Behind the spacer of a probe card's contact head, this part guides the heels of 1,200 live probes on to gold pads and keeps the probes from falling out. Taking the spacer's centre and back face as datum, the probes stand at 0.5 mm pitch in two fields of 20 x 30 at (±10.3,0); their heels are 0.36 x 0.15 mm, widening to 0.48 mm at a shoulder that starts 0.2 mm behind that face, and the pads lie 1.6 mm behind it. A loose 46 x 20 x 0.125 mm sheet lies against the spacer; 1 mm dowels at (±21.4,0) reach 0.9 mm back, M1.6 threads wait at (±4.6,±17) and (±15,±13), and two loading pins, just under 1 mm thick, stand at (0,±21.1). Sight lines of 1 mm at (±18.2,±18.2) must stay open, and the surrounding window is 48 mm square; 100 a year, up to 85 °C.

Live probes need an insulator that keeps its holes in place when warm, so I use machinable ceramic, milled and drilled. It has no threads or press fits.

Each heel measures 0.39 mm across its corners and runs in a 0.4 mm hole. The 0.48 mm shoulder cannot follow, so the probes stay in.

Of the 1.6 mm to the pads the plate takes 1.2 mm. Its screw heads sit in 0.6 mm deep seats on the pad side, and 0.4 mm of air remains. A band 21 mm wide and 0.35 mm deep across the spacer side gives the loose sheet and the shoulders room. The guide holes below it are 0.85 mm long.

A square plate would cover the sight lines. An octagon 47 mm across flats passes inside them by about 1.7 mm and clears the window by 0.5 mm. Dowel holes are 1.03 mm. Two 1 mm holes let the loading pins lead the plate over the heels.

CAD program (build123d, mm):

```python
"""Upper guide plate. Z = 0 is its pad side; the spacer's back face lies at Z = 1.2."""

from build123d import *

def mirrored(*points):
    """The points and their images in both centre lines."""
    return sorted({(i * x, j * y) for x, y in points for i in (1, -1) for j in (1, -1)})


PITCH, COLUMNS, ROWS = 0.5, 20, 30
SITES = mirrored((10.3, 0))
TIPS = [(x + (i - (COLUMNS - 1) / 2) * PITCH, y + (j - (ROWS - 1) / 2) * PITCH)
        for x, y in SITES for i in range(COLUMNS) for j in range(ROWS)]
GUIDE_D = 0.4
HEAD = 60
PLATE_T = 1.2
UPPER_AF, UPPER_R, BAND_W, BAND_H = 47, 4, 21, 0.35  # the holder sheet floats in a band across the upper plate
SMALL_CLEAR = 1.8
UPPER_SCREWS = mirrored((4.6, 17), (15, 13))
PLATE_SEAT_D = 3.3
PLATE_SEAT_H = 0.6
LOADING_HOLES = mirrored((0, 21.1))  # for two long pins that lead the upper plate on to the heels
JIG_D = 1
PLATE_PIN_D = 1
PLATE_PINS = mirrored((21.4, 0))
SLIP = 0.03


def at(points, z):
    return [Pos(x, y, z) for x, y in points]


def drilled(blank, holes):
    """The blank with through holes, given as (diameter, places)."""
    with BuildPart() as piece:
        add(blank)
        for d, places in holes:
            with Locations(places):
                Hole(d / 2)
    return piece.part


def upper_outline():
    with BuildSketch() as octagon:
        RegularPolygon(UPPER_AF / 2, 8, major_radius=False, rotation=22.5)
        fillet(octagon.vertices(), UPPER_R)
    return octagon.sketch


with BuildPart() as plate:
    extrude(upper_outline(), PLATE_T)
    with BuildSketch(Plane.XY.offset(PLATE_T)):
        Rectangle(HEAD, BAND_W)
    extrude(amount=-BAND_H, mode=Mode.SUBTRACT)
    with Locations([place * Rot(X=180) for place in at(UPPER_SCREWS, 0)]):
        CounterBoreHole(SMALL_CLEAR / 2, PLATE_SEAT_D / 2, PLATE_SEAT_H)

result = drilled(plate.part, [(JIG_D, LOADING_HOLES), (PLATE_PIN_D + SLIP, PLATE_PINS), (GUIDE_D, TIPS)])
```
